A two-seat hybrid airship has a long spine held straight by stays, which run fore and aft from the top of one aluminium tower. This part joins the stays' plates to the tower.

Datum: the centre of the tower's top end; heights are upward.
- Below: the tower, a round tube of 45 mm with a 3 mm wall.
- Above: the foot of a round post of 32 mm, at a height of 50 mm.
- At each side, 25 mm from the centre: an upright plate 190 mm long and 4 mm thick. Its stay holes are centred 75 mm fore and aft of the datum and must stay open on both faces, so keep within 65 mm.
- Load: allow 16 kN downward from the two plates, the rated landing load of both main wheels. Fore and aft pulls balance within the plates.
- The shop can weld, but can't heat-treat afterwards.
- One is needed.

The part has to give two flat sides for the plates, a flat seat for the post and a firm stand on the tower. A length of square tube has all four faces already, so I saw 100 mm of 50 × 50 in 6061-T6, which welds to its aluminium neighbours.

The wall is 5 mm. The side walls then reach from 20 to 25 mm off the centre, and the tower's own wall lies at 19.5 to 22.5 mm there. So part of the plates' load goes straight down. The rest crosses the bottom face to the remainder of the round tower and bends that face, which is why the wall is thicker than the tower's. The tower's own ring sees 16,000 / 396 = 40 MPa on average; the bending beside the weld is higher, and I leave it to a load test.

The ends stop 50 mm from the centre. That leaves about 21 mm to the edge of an 8.5 mm stay hole, and both ends stay open for the welder to look through.

CAD program (CadQuery, mm):

```python
"""Tower head. It lies fore and aft along z, from the middle of one end, with y up: the centre of the tower's top end is at (0, -25, 50)."""

import cadquery as cq

TOWER_HEAD = 100
TOP_BOOM = ("box", 50, 50, 2)

_, width, height, _ = TOP_BOOM
wall = 5

result = (
    cq.Workplane("XY")
    .rect(width, height)
    .rect(width - 2 * wall, height - 2 * wall)
    .extrude(TOWER_HEAD)
)
```
